A small hatch in a kiosk's window closes upward, and this part receives its top edge. Measure heights from the top of the pane when shut and depths from the window's rear face. The pane is 5 mm thick and its front lies 4.3 mm behind the window. On top it carries a sponge strip, 5 mm thick, 8 high and 230 long, whose ends run in two grooved uprights that guide the same pane. The uprights stand 222 mm apart, are 18 mm deep and end 22 mm above the datum. The part fits between them, ends the pane's travel and closes the gap against fingers and draughts. Two M3 screws, 140 mm apart and 14.5 mm above the datum, hold it from behind, through the window, to a frame on the window's front. The drive pushes with up to 50 N. It is wiped with water daily; 200 are needed a year.

The strip needs a channel to close into, so the part is a grooved bar, 22 x 18 mm in section. The groove is 5.6 mm wide, which leaves 0.3 mm on each face of the strip, and 8 mm deep, so the sponge meets its floor just as the pane is shut. The stop is therefore soft.

The groove runs out at both ends because the strip is longer than the bar and continues into the uprights. Since these hold the same pane, one profile can serve all three pieces, and the work is sawing and drilling.

Acetal takes up little water, and the sponge slides in and out of it easily. The bar is 221.4 mm long, 0.3 mm short at each end. Two 3.4 mm holes, 140 mm apart, pass through the solid part above the groove for M3 screws.

CAD program (build123d, mm):

```python
"""Shutter header, drawn standing on end: x is the height above the shut pane's top, y the depth behind the window, and z runs along the bar from its middle."""

from build123d import *

PICKUP_IN = (214, 282)
GUIDE = (22, 18)
GUIDE_GROOVE = (8, 4, 9.6)
GUIDE_HOLE_X = 14.5
GUIDE_X = PICKUP_IN[0] / 2 + 4
HEADER_L = 2 * GUIDE_X - 0.6
HEADER_HOLES = (-70, 70)
CLEARANCE = {3: 3.4, 4: 4.5, 5: 5.5, 6: 6.6, 8: 9}
UP = (0, 0, 1)
RIGHT = (1, 0, 0)
AFT = (0, 1, 0)


def at(x=0, y=0, z=0, up=UP, turn=0):
    """A place whose own z points along up, turned about it."""
    return Location(Plane((x, y, z), x_dir=AFT if up[0] else RIGHT, z_dir=up)) * Rot(0, 0, turn)


def rod(d, start, end, *places, mode=Mode.ADD):
    with Locations(*[place * Pos(0, 0, (start + end) / 2) for place in places or [Location()]]):
        Cylinder(d / 2, end - start, mode=mode)


def drill(d, start, end, *places):
    rod(d, start, end, *places, mode=Mode.SUBTRACT)


def guide_section():
    deep, near, far = GUIDE_GROOVE
    return [(0, 0), (GUIDE[0], 0), GUIDE, (0, GUIDE[1]), (0, far), (deep, far), (deep, near), (0, near)]


length = HEADER_L
holes = HEADER_HOLES

with BuildPart() as bar:
    with BuildSketch():
        Polygon(*guide_section(), align=None)
    extrude(amount=length / 2, both=True)
    drill(CLEARANCE[3], -1, GUIDE[1] + 1, *[at(GUIDE_HOLE_X, 0, z, AFT) for z in holes])

result = bar.part
```
